- Two of these, back to back, form the large belt pulley on a mower's spindle.
- Datum: the spindle's axis, and the plane where the halves touch.
- Belt: B section, 17 mm wide at the top and 11 mm deep, running in a 38° groove. The groove must be 17 mm wide at 305 mm diameter.
- Hub: a 50 mm spigot with a shoulder behind it. Both halves are fixed to it for good.
- Load: 70 Nm at 1,450 rpm; the belt wedges the flanks apart.
- Dust, and damp from wet grass.
- Quantity: 1,600 a year.
- No budget for press dies.

Each half is a flat disc whose rim flares away from the touching plane at 19°, so a pair makes the 38° groove. Both halves are identical, and one tool serves for them.

At this number a spinning former costs little beside a press die, so the half is spun from a round blank of 2 mm DC01, a soft steel that forms without cracking. The inside bend radius is 6 mm. The bend is finished near 129 mm radius, while the belt's bottom runs at 141.5 mm, so the belt touches only straight flank. The rim ends just beyond the belt's top.

The 50.2 mm bore drops over the hub's spigot and centres the disc for welding. At the belt, 70 Nm is only about 470 N, which the doubled 4 mm web carries easily. The belt also pushes each flank outward with well over 1 kN, which would bend apart two 2 mm discs held only at the hub. So the halves are spot-welded to each other as well, with 12 spots on a 118 mm radius, just inside the bend. Powder coat follows the welding.

The part in CadQuery (millimetres):

```python
"""Pulley half."""

import math
import cadquery as cq

SHEET = 2
BELT_W = 17
GROOVE = 19
PULLEY_D = 305
PULLEY_BEND = 6
HUB_SPIGOT = 50

PULLEY_ROOT = PULLEY_D / 2 - BELT_W / 2 / math.tan(math.radians(GROOVE))  # where the groove's flanks meet
PULLEY_FLANK = PULLEY_D / 2 - PULLEY_ROOT + 3

sin, cos = math.sin(math.radians(GROOVE)), math.cos(math.radians(GROOVE))
bore = HUB_SPIGOT / 2 + 0.1
root = PULLEY_ROOT - SHEET / 2 * math.tan(math.radians(GROOVE / 2))

# middle of the sheet's outer edge
rim_x = root + PULLEY_FLANK * cos
rim_z = SHEET / 2 + PULLEY_FLANK * sin

# centre of the bend, and its outside radius
bend_x = root - (PULLEY_BEND + SHEET / 2) * math.tan(math.radians(GROOVE / 2))
bend_z = SHEET + PULLEY_BEND
outside = PULLEY_BEND + SHEET

result = (
    cq.Workplane("XZ")
    .moveTo(bore, 0)
    .lineTo(bend_x, 0)
    .tangentArcPoint((bend_x + outside * sin, bend_z - outside * cos), relative=False)
    .lineTo(rim_x + SHEET / 2 * sin, rim_z - SHEET / 2 * cos)
    .lineTo(rim_x - SHEET / 2 * sin, rim_z + SHEET / 2 * cos)
    .lineTo(bend_x + PULLEY_BEND * sin, bend_z - PULLEY_BEND * cos)
    .tangentArcPoint((bend_x, SHEET), relative=False)
    .lineTo(bore, SHEET)
    .close()
    .revolve(360, (0, 0, 0), (0, 1, 0))
)
```
